A spray drone needs a cover over its electronics that sheds pesticide mist, stands sun and 500 Pa of wind, and shows which end is the nose; the volume is 1,200 a year. Heights count from the plane of four 40 mm arms, which leave along the diagonals through rubber collars with 56 mm flanges, made for 47 mm round holes in a flat wall up to 2.5 mm thick; inside lie an upper plate, 216 mm across its sides, with ears 70 mm wide that reach 326 mm across the diagonals and its top at +27 mm, and a floor plate with its underside at -27 mm, whose sponge edge will follow the cover's wall. Two brackets offer M4 threads at -20.5 mm, facing outward about 147 mm from the centre, at the nose 15 mm to starboard of the centre line and at the tail on it. The arms are pushed in from outside once the cover is on, and the electronics come out through a hatch in the belly.

ASA keeps its colour and toughness in sunlight, and 1,200 a year carries an injection mould. The wall is 2.2 mm and leans 3°, so the shell leaves a plain mould straight up.

It is 306 x 316 mm at the lower edge and about 89 mm high. The edge hangs 9 mm below the floor plate, so water drips off clear of the sponge. Flat corners square to the arms seat the collars, and they set the width and the roof: from the arm's axis the hole needs 23.5 mm of flat and the flange 28 mm. In a cover 289 mm wide each flat would end 17 mm from the axis towards the long side, and the flange would stand up to 5 mm off the wall and not seal there; at 306 mm the flat runs to 29 mm. Under a roof 4 mm lower the flat would end 25 mm above the axis, where the roof's edge rounds off, and the flange's top would stand 0.8 mm off; here it ends at 29 mm. The roof's middle is raised with its two sides, so that the step between them stays shallow enough for its fillets. The floor plate's designer is asked to widen it by the same 17 mm, to 296 mm, so that its sponge meets the wall.

The 47 mm arm holes are closed rings with 12.5 mm of wall beneath. Moulding them would need four slides, so they are cut in a jig, as are the two 4.5 mm screw holes. The offset nose screw lets the cover fit one way only, and a faceted arrow on the roof points forward. Wind lifts it with about 500 Pa x 0.086 m² = 43 N, shared by two screws and the collars.

CAD program (CadQuery, mm):

```python
"""Canopy. Z counts from the ground, with the arms' plane at 520; the nose is at +Y."""

from math import cos, hypot, radians, sin, tan
import cadquery as cq

ARM_Z = 520
ARM_ANGLES = (45, 135, 225, 315)
CLEAR = {3: 3.4, 4: 4.5, 5: 5.5}  # clearance holes
CANOPY_Z, CANOPY_WALL, CANOPY_DRAFT, CANOPY_EDGE_R = 484, 2.2, 3, 6
CANOPY_SIDE, CANOPY_BULGE, CANOPY_END, CANOPY_CORNER_U = 153, 4, 158, 176  # the side leaves 29 of flat beside each arm's axis, for a flange of 28
FLANK_IN_MIDDLE, FLANK_IN_END = 60, 54
FLANK_R = (22, 30, 15)  # in plan: at the band, towards the arm, at the side
FLANK_TOP, FLANK_DOME_R = 577, 640  # leaves 29 of flat above each arm's axis
BAND_END, BAND_HALF, BAND_TOP, BAND_VAULT_R, CREASE_R = 150, 82, 570, 560, 5
ARROW, ARROW_SINK, ARROW_RISE = ((0, 22), (-33, -32), (0, -17), (33, -32)), 1, 1.2  # a faceted arrow that points to the nose
DIMPLE_D, DIMPLE_PITCH, DIMPLE_Y, DIMPLE_FLOOR = 2.5, 5, -4, 0.2  # three in the arrow
ARM_HOLE_D = 47  # closed all round: the canopy goes on before the arms, and the electronics come out through the belly hatch
CANOPY_SCREW_Z = 499.5
CANOPY_PAD_D = 10
CANOPY_SCREWS = ((15, 1), (0, -1))  # x and end; that at the nose is off centre, so that the arrow cannot point aft
CANOPY_PAD_Y = BAND_END - (CANOPY_SCREW_Z + CANOPY_PAD_D / 2 - CANOPY_Z) * tan(radians(CANOPY_DRAFT))
COLLAR_U = CANOPY_CORNER_U - (ARM_Z - CANOPY_Z) * tan(radians(CANOPY_DRAFT))


def polar(radius, angle):
    return radius * cos(radians(angle)), radius * sin(radians(angle))


def flank_plan(inset):
    diagonal = (CANOPY_CORNER_U - inset) / cos(radians(45))
    end, side, inner = CANOPY_END - inset, CANOPY_SIDE - CANOPY_BULGE - inset, FLANK_IN_END + inset
    corners = [(inner, end), (diagonal - end, end), (side, diagonal - side)]
    outline = (
        cq.Workplane("XY")
        .polyline(corners)
        .threePointArc((CANOPY_SIDE - inset, 0), (side, side - diagonal))
        .polyline([(x, -y) for x, y in reversed(corners)])
        .threePointArc((FLANK_IN_MIDDLE + inset, 0), (inner, end))
        .close()
    )
    plan = cq.Face.makeFromWires(outline.val())
    for (x, y), radius in zip(corners, FLANK_R):
        plan = plan.fillet2D(radius - inset, [v for v in plan.Vertices() if hypot(v.X - x, abs(v.Y) - y) < 0.1])
    return cq.Sketch().face(plan.outerWire())


def roofed(plan, roof, inset):
    """A drafted block on that plan, under a curved roof, with a round edge."""
    return (
        cq.Workplane("XY", origin=(0, 0, CANOPY_Z))
        .placeSketch(plan)
        .extrude(FLANK_TOP + 1 - CANOPY_Z, taper=CANOPY_DRAFT)
        .intersect(roof)
        .faces(">Z")
        .edges()
        .fillet(CANOPY_EDGE_R - inset)
    )


def vault(inset):
    return (
        cq.Workplane("XY")
        .cylinder(4 * BAND_HALF, BAND_VAULT_R - inset)
        .rotate((0, 0, 0), (0, 1, 0), 90)
        .translate((0, 0, BAND_TOP - BAND_VAULT_R))
    )


def arrow(inset):
    foot = [(x, y, BAND_TOP - inset - ARROW_SINK) for x, y in ARROW]
    peak = (0, 0, BAND_TOP - inset + ARROW_RISE)
    outlines = [foot] + [[a, b, peak] for a, b in zip(foot, foot[1:] + foot[:1])]
    facets = [cq.Face.makeFromWires(cq.Wire.makePolygon([cq.Vector(*p) for p in points], close=True)) for points in outlines]
    return cq.Solid.makeSolid(cq.Shell.makeShell(facets))


def canopy_body(inset=0.0):
    """The canopy as a solid: `inset` inside its skin."""
    dome = (
        cq.Workplane("XY")
        .sphere(FLANK_DOME_R - inset)
        .rotate((0, 0, 0), (0, 0, 1), 180)
        .rotate((0, 0, 0), (0, 1, 0), 90)
        .translate((0, 0, FLANK_TOP - FLANK_DOME_R))
    )
    band_plan = cq.Sketch().rect(2 * BAND_HALF, 2 * (BAND_END - inset)).vertices().fillet(2 * CANOPY_EDGE_R)
    band = roofed(band_plan, vault(inset), inset)
    flank = roofed(flank_plan(inset), dome, inset)
    flanks = flank.union(flank.rotate((0, 0, 0), (0, 0, 1), 180))
    body = band.union(flanks)

    def is_crease(edge):
        """Whether the edge lies where the band meets a flank."""
        center = edge.Center()
        if not (FLANK_IN_END < abs(center.x) < BAND_HALF and center.z > CANOPY_Z + 1):
            return False
        middle = cq.Vertex.makeVertex(*edge.positionAt(0.5).toTuple())
        return all(middle.distance(part.val()) < 1e-3 for part in (band, flanks))

    creases = [e for e in body.edges().vals() if is_crease(e)]
    return body.newObject(creases).fillet(CREASE_R + inset).union(arrow(inset))


def canopy_moulding():
    shell = canopy_body().cut(canopy_body(CANOPY_WALL))
    for pad in CANOPY_PADS:
        shell = shell.cut(cq.Solid.makeCone(CANOPY_PAD_D / 2 + 1, CANOPY_PAD_D / 2 + 7, 1.5, pad.origin, pad.zDir))
    for k in (-1, 0, 1):
        dimple = cq.Vector(k * DIMPLE_PITCH, DIMPLE_Y, BAND_TOP - DIMPLE_FLOOR)
        shell = shell.cut(cq.Solid.makeCone(DIMPLE_D / 2 - 0.2, DIMPLE_D / 2 + 0.2, 2, dimple, cq.Vector(0, 0, 1)))
    return shell


CANOPY_PADS = [cq.Plane((x, end * CANOPY_PAD_Y, CANOPY_SCREW_Z), (1, 0, 0), (0, end, 0)) for x, end in CANOPY_SCREWS]

canopy = canopy_moulding()
for angle in ARM_ANGLES:
    collar = cq.Plane((*polar(COLLAR_U, angle), ARM_Z), (0, 0, 1), (*polar(1, angle), 0))
    canopy = canopy.cut(cq.Workplane(collar).cylinder(30, ARM_HOLE_D / 2))
for pad in CANOPY_PADS:
    canopy = canopy.cut(cq.Workplane(pad).cylinder(4 * CANOPY_WALL, CLEAR[4] / 2))

result = canopy
```
